In a pneumatic gripper this piston drives a steel stem up and down by 14 mm. Heights count from its underside, where it lands on the cap.
- Cylinder bore 95 mm. The stem has its own bearings, so the piston must not touch the bore.
- Stem: nose 23.76 mm in diameter and 1.5 mm long, end face at −1.5, M8 thread in its end, screwed from below.
- Roof at the top of the stroke: a flat ring from 26 to 37 mm diameter at +0.5 is the stop; then +5.5 out to 76 mm, and +10.5 beyond.
- Cap at the bottom of the stroke: stop ring from 74 mm diameter outward; inside it a recess with a 49 mm floor at −7.5, widening at 45°.
- It carries an O-ring 88.49 × 3.53 and two half-ring magnets, 94 × 83 × 2.4.
- 8 bar on either side, every cycle. 400 a year.

The cylinder's stepped ends decide the section: a deep hub in the middle, a thin web and a 10 mm rim, each 0.5 mm clear of the roof except at the stop.

The rim is 94.6 mm, 0.2 mm short of the bore all round, so only the seal touches. Its groove is 89 mm in diameter, which squeezes the cord by 0.53 mm, or 15 %. The magnets sit below it in a groove of their own, behind a lower lip of 88 mm.

A 23.8 mm recess centres the piston on the stem's nose, and the countersunk M8 head lies within the hub. At 8 bar up to 0.8 × π/4 × 95² = 5.7 kN bends the piston about its centre. That load repeats with every grip, so I use 7075-T6. It is turned, with rim, grooves and pilot in one chucking, and hard anodised.

The model, in CadQuery:

```python
"""Piston."""

import cadquery as cq

EDGE = 0.5
CLEARANCE = {2.5: 2.9, 3: 3.4, 4: 4.5, 5: 5.5, 8: 8.5}
SUNK_HEAD = 2.24  # ISO 10642: head diameter over thread diameter
STROKE = 14
STEP_D, STEP_Z = 76, 30
GLAND_D, GLAND_Z = 37, 25
PISTON_GROOVE_D = 89
PISTON_GROOVE_W = 4.4
PILOT_D = 23.8
BOLT = 8
BOLT_SINK = 0.1
SPIGOT_Z = 10.5
PISTON_Z = SPIGOT_Z + STROKE
PISTON_D, PISTON_H = 94.6, 10
PISTON_GROOVE_Z = 4.5
HUB_D, HUB_DROP = 48, 7
PISTON_GAP = 0.5
PILOT_DEPTH = 2
HUB_TOP = GLAND_Z - PISTON_Z
WEB_TOP = STEP_Z - PISTON_GAP - PISTON_Z
MAGNET_ID = 83
MAGNET_T = 2.4
MAGNET_Z = 1
MAGNET_PLAY = 0.1
MAGNET_LIP_D = 88


rim, seal_top = PISTON_D / 2, PISTON_GROOVE_Z + PISTON_GROOVE_W
magnet, magnet_top = MAGNET_ID / 2 - MAGNET_PLAY / 2, MAGNET_Z + MAGNET_T + MAGNET_PLAY
head = SUNK_HEAD * BOLT / 2 + BOLT_SINK
hole = CLEARANCE[BOLT] / 2
piston = (
    cq.Workplane("XZ")
    .polyline([
        (head, -HUB_DROP), (HUB_D / 2, -HUB_DROP), (HUB_D / 2 + HUB_DROP, 0), (MAGNET_LIP_D / 2, 0),
        (MAGNET_LIP_D / 2, MAGNET_Z), (magnet, MAGNET_Z), (magnet, magnet_top), (rim, magnet_top),
        (rim, PISTON_GROOVE_Z), (PISTON_GROOVE_D / 2, PISTON_GROOVE_Z), (PISTON_GROOVE_D / 2, seal_top), (rim, seal_top),
        (rim, PISTON_H - EDGE), (rim - EDGE, PISTON_H), (STEP_D / 2 + PISTON_GAP, PISTON_H), (STEP_D / 2 + PISTON_GAP, WEB_TOP),
        (GLAND_D / 2 + 1, WEB_TOP), (GLAND_D / 2 + 1, HUB_TOP), (PILOT_D / 2 + EDGE, HUB_TOP), (PILOT_D / 2, HUB_TOP - EDGE),
        (PILOT_D / 2, HUB_TOP - PILOT_DEPTH), (hole, HUB_TOP - PILOT_DEPTH), (hole, head - hole - HUB_DROP)])
    .close()
    .revolve(360, (0, 0, 0), (0, 1, 0))
)

result = piston
```
